- Load-bearing inside of a robot thumb's first segment; a cover and a lid hide it.
- Datum: the middle joint's axis; y toward the back, z toward the tip.
- Middle joint: 3 mm axle in 4 mm bushes, a worm sector 4.2 mm wide between them. The next segment's cheeks are 10.7 mm apart; it bends from −11° to 32° and needs a stop when open. A 1 mm link inside each cheek starts from a pin at y 4.2, z 4.8.
- Worm along z at y = 10; gearhead thread M10 × 0.5, shoulder at z = −10.6; motor 12 mm across, 28 mm long.
- Base pivot at y 9.1, z −43: a 3 mm pin, fixed in this part, through a bush 12 mm long.
- Drive torque 2.6 N·m. The base pivot passes no moment; separate links hold that joint. They too are 1 mm thick, and one runs up each side of the fork, inside the cheek, to the next segment.
- The cover slides on from behind and takes M1.6 screws from the sides. The lid clips on from the palm side.
- 2,000 a year.

The motor fills the space between the two joints: its tail ends 4.4 mm short of the base pivot's axis. So the load has to go round it, on two rails. They stand 12.4 mm apart, which clears the 12 mm motor and also the 12 mm bush, and each is 2.4 mm thick.

The bending moment rises from nothing at the base pivot to 2.6 N·m at the drive. At the neck under the worm's housing each rail is 4.3 mm deep, and about 1.9 N·m makes 130 MPa there. That asks for 7075, milled in one piece with the fork and the housing, so that no joint lies between worm and axle.

The fork's plates are thinned to 8.2 mm overall where the links pass. A horn on top of the housing is cut to the shape of the next segment's back and stops it when open. Shallow notches, 0.8 mm deep in the rails' outer faces, catch the lid's clips.

The part in CadQuery (millimetres):

```python
"""Thumb core. A fork and worm housing on two rails that reach down to the base pivot"""

from math import asin, atan2, cos, dist, pi, sin, tan
import cadquery as cq

PIN = 2
AXLE = 3
PRESS = -0.02
PIN_HOLE = PIN
PIN_MOUTH = 2.3
LEAD_IN = 0.3
AXLE_BUSH = (4, 3)
PITCH = {1.6: 0.35, 2: 0.4, 2.5: 0.45, 3: 0.5, 8: 0.5, 10: 0.5}
MODULE = 0.5
WORM_D = 6
THRUST_BEARING = (3, 8, 3.5)
WORM_BUSH = (7, 2.5)
WORM_SHOULDER = 4.3
SHIM = (3.05, 6, 0.3)  # bore, outside, mean thickness; each drive is gauged dry, and gets the shim that leaves its worm 0.03 to 0.05 of end play
WORM_END = WORM_SHOULDER + WORM_BUSH[1]
MOTOR_FACE = -10.6
HOUSING_TOP = 8.6
NOSE_TAP = -7.9
NOSE_DRILL = -7.4
BEND_SEAT = (10, THRUST_BEARING[1:])  # nose thread, and what lies at the worm's foot: a grip thrusts a bend worm with up to 370 N
THRUST_ROOM = 0.2  # round the thrust bearing, which finds its own centre
MOTOR_D = 12
BEND_TEETH = 28
BEND_CENTRES = (WORM_D + MODULE * BEND_TEETH) / 2
KNUCKLE_PIN = (4.2, 4.8)
SLOT = 2.25
PLATE = 4.1
FORK = 5.2
FORK_FRONT = -8.5
FORK_SLOTS = [(-8.7, 12, 4.4), (0, 12, 5.5), (-7.6, 6.2, 7.8)]  # from z, to z, floor
FORK_BROW = [(-2.4, 6, 3), (-4, 2, 1.6), (FORK_FRONT, 1.2, 1.5)]
ROOF = 9.4
THUMB_MIDDLE = 9.3
THUMB_RANGE = (-20, 23)
CORE_PIVOT = (9.1, -43)
THUMB_IP = (0, 38.6)
RAIL, COVER_SCREWS = (6.2, 8.6), [(14.85, -8.8), (1.9, -41)]
CORE_RELIEF = [(-10, MOTOR_FACE), (6.3, MOTOR_FACE), (6.3, -5.4), (7.9, -3.8, 1.6), (7.9, WORM_END), (17, WORM_END), (17, 10), (-10, 10)]
RAIL_SIDE = [(*CORE_PIVOT, 3.4), (12.5, -5), (8.2, -5), (4.2, -11, -4), (4, -18), (1, -35, -3), (*COVER_SCREWS[1], 2.3)]
CORE_EAR, CORE_TAP = (16.3, -7, 6.3), 2.4  # back, top, half width
CORE_HORN = (9.4, 11.6, 3)  # the open thumb's stop: from y, to y, half width
CLIP = (5, 1, 0.5)
CLIP_Z = -23.5
CLIP_NOTCH = (5, 8.2, 0.8)
THUMB_SIDE = [(0, 0, 7.5), (7.4, 10.8, -2), (11.5, 13), (11.5, 41.8), (4, 41.3, -1.5), (*THUMB_IP, 3.3), (-4.9, 35.2, -1.6), (-9, 32.8), (-9, ROOF), (-8.6, ROOF - 1.5, -1.5)]


def across(x):
    """The plane of side outlines (y, z) at x; it faces +x."""
    return cq.Workplane("YZ", origin=(x, 0, 0))


def front(y):
    """The plane of front outlines (x, z) at y; it faces the palm."""
    return cq.Workplane("XZ", origin=(0, y, 0))


def level(z):
    return cq.Workplane("XY", origin=(0, 0, z))


def joined(runs, plane):
    """A wire through points and arcs (start, middle, end), with straight lines between them."""
    path = plane.moveTo(*runs[0][0])
    for run, after in zip(runs, runs[1:] + runs[:1]):
        if len(run) == 3 and dist(run[0], run[2]) > 1e-6:
            path = path.threePointArc(run[1], run[2])
        if dist(run[-1], after[0]) > 1e-6:
            path = path.lineTo(*after[0])
    return path.wire()


def outline(corners, plane):
    """A polygon; a corner (u, v, r) is rounded."""
    runs = []
    for before, corner, after in zip(corners[-1:] + corners[:-1], corners, corners[1:] + corners[:1]):
        at = cq.Vector(*corner[:2])
        if len(corner) == 2:
            runs.append([corner])
            continue
        a, b = ((cq.Vector(*p[:2]) - at).normalized() for p in (before, after))
        half, r = a.getAngle(b) / 2, corner[2]
        runs.append([(at + v).toTuple()[:2] for v in (a * (r / tan(half)), (a + b).normalized() * (r / sin(half) - r), b * (r / tan(half)))])
    return joined(runs, plane)


def belt(wheels, plane):
    """The outline that runs anticlockwise through points (u, v) and round circles (u, v, r); a negative r is a hollow."""
    wheels = [(*w, 0)[:3] for w in wheels]
    ways = [atan2(b[1] - a[1], b[0] - a[0]) - asin((b[2] - a[2]) / dist(a[:2], b[:2])) for a, b in zip(wheels, wheels[1:] + wheels[:1])]
    runs = []
    for (u, v, r), come, go in zip(wheels, ways[-1:] + ways[:-1], ways):
        sweep = (go - come) % (2 * pi) if r > 0 else -((come - go) % (2 * pi))
        runs.append([(u + r * sin(come + sweep * k), v - r * cos(come + sweep * k)) for k in (0, 0.5, 1)] if r else [(u, v)])
    return joined(runs, plane)


def oblong(u0, u1, v0, v1, plane, r=0, r1=None):
    """A rectangle, its corners rounded by r at v0 and r1 at v1."""
    low, high = ((k,) if k else () for k in (r, r if r1 is None else r1))
    return outline([(u0, v0, *low), (u1, v0, *low), (u1, v1, *high), (u0, v1, *high)], plane)


def lead_ins(d, at):
    """Cones of mouth diameter d that go into both plates of the fork."""
    cone = cq.Solid.makeCone(d / 2, 0, d / 2, pnt=cq.Vector(PLATE, *at), dir=cq.Vector(-1, 0, 0))
    return cq.Workplane(obj=cone).mirror("YZ", union=True)


def worm_bore():
    """The gearhead's thread, the room for a thrust bearing and the bushes' seat."""
    (nose, (foot, _)), bush = BEND_SEAT, WORM_BUSH[0]
    steps = [
        (nose, NOSE_TAP),
        (nose - PITCH[nose], NOSE_DRILL),
        (foot + THRUST_ROOM, THRUST_ROOM - WORM_SHOULDER - SHIM[2]),
        (bush, WORM_END - 0.5),
        (bush - 0.2, WORM_END),
    ]
    points = [(0, MOTOR_FACE), (nose / 2 + LEAD_IN, MOTOR_FACE)]
    bottom = MOTOR_FACE + LEAD_IN
    for d, top in steps:
        points += [(d / 2, bottom), (d / 2, top)]
        bottom = top
    points.append((0, WORM_END))
    return front(BEND_CENTRES).polyline(points).close().revolve(360, (0, 0), (0, 1))


def cross_hole(d, at):
    """A hole right across the digit."""
    return across(0).moveTo(*at).circle(d / 2).extrude(15, both=True)


def fork_head(top):
    """The worm's housing with the knuckle's fork before it."""
    back = BEND_CENTRES + FORK
    side = [(FORK_FRONT, MOTOR_FACE), (back, MOTOR_FACE), (back, top, 2), (3, top, 3), *FORK_BROW]
    plan = oblong(-FORK, FORK, FORK_FRONT - 1, back, level(0), 0, FORK - 0.2).extrude(15, both=True)
    return outline(side, across(0)).extrude(FORK, both=True).intersect(plan)


(inner, outer), notch = RAIL, CLIP[0] / 2 + 1.6

# rails, with room for the motor between them
core = (
    belt(RAIL_SIDE, across(0)).extrude(outer, both=True)
    .cut(oblong(-inner, inner, -60, MOTOR_FACE, front(0), 1.55).extrude(20, both=True))
    .cut(level(MOTOR_FACE).moveTo(0, BEND_CENTRES).circle((MOTOR_D + 0.2) / 2).extrude(-5))
)

# housing, and the horn that stops the open thumb
thumb = (
    belt(THUMB_SIDE, across(0)).extrude(15, both=True)
    .intersect(oblong(5, 15, 12, 20, across(0)).extrude(15, both=True))
    .rotate((0, 0, 0), (1, 0, 0), THUMB_MIDDLE + THUMB_RANGE[0])
)
core = (
    core.union(fork_head(HOUSING_TOP))
    .union(oblong(*CORE_HORN[:2], HOUSING_TOP, 15, across(0)).extrude(CORE_HORN[2], both=True))
    .cut(thumb)
    .union(oblong(BEND_CENTRES, CORE_EAR[0], MOTOR_FACE, CORE_EAR[1], across(0)).extrude(CORE_EAR[2], both=True))
    .cut(outline(CORE_RELIEF, across(PLATE)).extrude(FORK - PLATE).mirror("YZ", union=True))
)

# the stepped slot for the sector, the worm's bore, and the holes for bushes and link pins
for low, high, floor in FORK_SLOTS:
    core = core.cut(oblong(-SLOT, SLOT, low, high, front(floor), 1.55).extrude(20))
core = (
    core.cut(lead_ins(AXLE_BUSH[0] + 2 * LEAD_IN, (0, 0)))
    .cut(lead_ins(PIN_MOUTH, KNUCKLE_PIN))
    .cut(worm_bore())
    .cut(cross_hole(AXLE_BUSH[0], (0, 0)))
    .cut(cross_hole(PIN_HOLE, KNUCKLE_PIN))
)

# clip notches, base pivot and cover screws
clip_notch = oblong(*CLIP_NOTCH[:2], CLIP_Z - notch, CLIP_Z + notch, across(outer - CLIP_NOTCH[2]), 1.55).extrude(2)
core = (
    core.cut(clip_notch.mirror("YZ", union=True))
    .cut(cross_hole(AXLE + PRESS, CORE_PIVOT))
    .cut(cross_hole(1.6, COVER_SCREWS[1]))
)
for d, depth in [(1.6, CORE_TAP), (1.6 - PITCH[1.6], CORE_TAP + 2 * PITCH[1.6])]:
    hole = across(CORE_EAR[2]).moveTo(*COVER_SCREWS[0]).circle(d / 2).extrude(-depth)
    core = core.cut(hole.mirror("YZ", union=True))

result = core
```
